- Carries and insulates one coil on a stator tooth of a 400 V motor.
- Datum: the motor's axis, x out along the tooth. The tooth is 10 mm wide and 36 ± 0.25 long, straight from x 43.5 to 52. The wound part slides on from outside; a steel yoke then closes x 52.
- Coil: 74 turns of 0.67 mm copper wire.
- Twelve teeth, so each coil has 15 degrees either side, less 0.35 mm for insulating paper. The paper, 0.18 thick, also folds in between this part and the yoke.
- Rear: a circuit board rests on it, 10 mm behind the core.
- Front: a casting stands 10 mm before the core.
- Coil temperature about 150 °C; varnished after assembly.
- 240,000 a year.

Every tenth of wall takes copper away, at 150 °C. PPS-GF40 stands that heat and fills thin walls: 0.8 to 0.9 mm round the tooth, and in the cheeks 0.95 at the middle, thinning to 0.7 at the sides for draft.

Between the cheeks 6.2 mm remain, their draft left out, or 39.9 mm² a coil side. The copper takes 74 x 0.353 = 26.1 mm², a fill of 0.65, so the turns must lie in neat layers.

The passage is 10.2 x 36.8 at its outer end and opens slightly inward, which is both draft and lead-in, since the inner end meets the tooth first. The 0.8 of length takes up the core's tolerance. The barrel's corners have R1.3 for the wire, and the inside corners R0.4 against cracking.

The outer cheek is wider than the inner one, since the slot widens outward. Both run on past the core, about 9 mm in front, clear of the casting, and 10 mm behind, where their ends carry the board.

Two mould halves form the winding channel, and a slide forms the passage.

The part in build123d (millimetres):

```python
"""Bobbin. x runs out from the motor's axis, along the middle of the passage; z runs to the rear from the passage's middle,
which sits BOBBIN_SHIFT behind the core's. The cheeks' rear ends carry the circuit board."""

import math
from build123d import *

TEETH, SHEET, SHEETS = 12, 0.5, 72
STACK = SHEET * SHEETS  # built to this height within 0.25, by a sheet more or less
TOOTH_W, SHOE_X, YOKE_X = 10, 43.5, 52
BOBBIN_T, CHEEK_T, BOBBIN_FRONT, BOBBIN_REAR = 0.9, 0.95, 9, 10
BOBBIN_PLAY, BOBBIN_END_PLAY = 0.1, 0.4  # a side
BOBBIN_R = 0.4  # inside corners: about half the wall, and the wire's own radius
BOBBIN_SHIFT = BOBBIN_END_PLAY - BOBBIN_R / 2  # its corners just clear the front sheet, and the stack's tolerance lies at the rear
LINER_T = 0.18


def turned_by(point, angle):
    """A point of the x-y plane, turned about the axis."""
    c, s = math.cos(math.radians(angle)), math.sin(math.radians(angle))
    return point[0] * c - point[1] * s, point[0] * s + point[1] * c


def repeated(corners, count):
    """The corners of one tooth or pole, repeated all round."""
    return [(*turned_by(c, 360 * k / count), *c[2:]) for k in range(count) for c in corners]


def mirrored(corners):
    """Corners given above the x axis, with their images below it."""
    return [(c[0], -c[1], *c[2:]) for c in reversed(corners)] + list(corners)


def outline(corners, plane=Plane.XY):
    """A face through corners (u, v); a third number is that corner's radius."""
    if sum(a[0] * b[1] - a[1] * b[0] for a, b in zip(corners, [*corners[1:], corners[0]])) < 0:
        corners = corners[::-1]
    with BuildSketch(plane) as sketch:
        Polygon(*[c[:2] for c in corners], align=None)
        for radius in {c[2] for c in corners if len(c) > 2}:
            spots = [c[:2] for c in corners if c[2:] == (radius,)]
            fillet([v for v in sketch.vertices() if any(math.dist((v.X, v.Y), s) < 1e-4 for s in spots)], radius)
    return sketch.sketch


BOBBIN_IN, BOBBIN_OUT = SHOE_X + BOBBIN_PLAY, YOKE_X - BOBBIN_PLAY - LINER_T
BARREL_W, BARREL_L = TOOTH_W + 2 * (BOBBIN_PLAY + BOBBIN_T), STACK + 2 * (BOBBIN_END_PLAY + BOBBIN_T)
BARREL_CORNER = BOBBIN_R + BOBBIN_T


def slot_half(x):
    """Half the width that a pole may take at x, with room for its liner."""
    return x * math.tan(math.pi / TEETH) - 0.35


def bobbin_passage():
    with BuildPart() as part:
        with BuildSketch(Plane.YZ.offset(BOBBIN_OUT)):
            RectangleRounded(TOOTH_W + 2 * BOBBIN_PLAY, STACK + 2 * BOBBIN_END_PLAY, BOBBIN_R)
        extrude(amount=BOBBIN_IN - BOBBIN_OUT, taper=-0.55)
    return part.part


front, rear = -STACK / 2 - BOBBIN_FRONT, STACK / 2 + BOBBIN_REAR - BOBBIN_SHIFT
with BuildPart() as part:
    for x, half in ((BOBBIN_IN, slot_half(BOBBIN_IN)), (BOBBIN_OUT - CHEEK_T, slot_half(BOBBIN_OUT - CHEEK_T))):
        with BuildSketch(Plane.XZ):
            with Locations((x, front)):
                Rectangle(CHEEK_T, rear - front, align=Align.MIN)
        extrude(amount=half, both=True, taper=0.55)
    barrel = repeated([*mirrored([(BARREL_W / 2, BARREL_L / 2, BARREL_CORNER)]), (0, BARREL_L / 2 + 0.1)], 2)
    extrude(outline(barrel, Plane.YZ.offset(BOBBIN_IN + 0.4)), BOBBIN_OUT - BOBBIN_IN - 0.8)
    # blends where the barrel meets both cheeks
    fillet(part.edges(Select.NEW), BOBBIN_R)
    add(bobbin_passage(), mode=Mode.SUBTRACT)

result = part.part
```
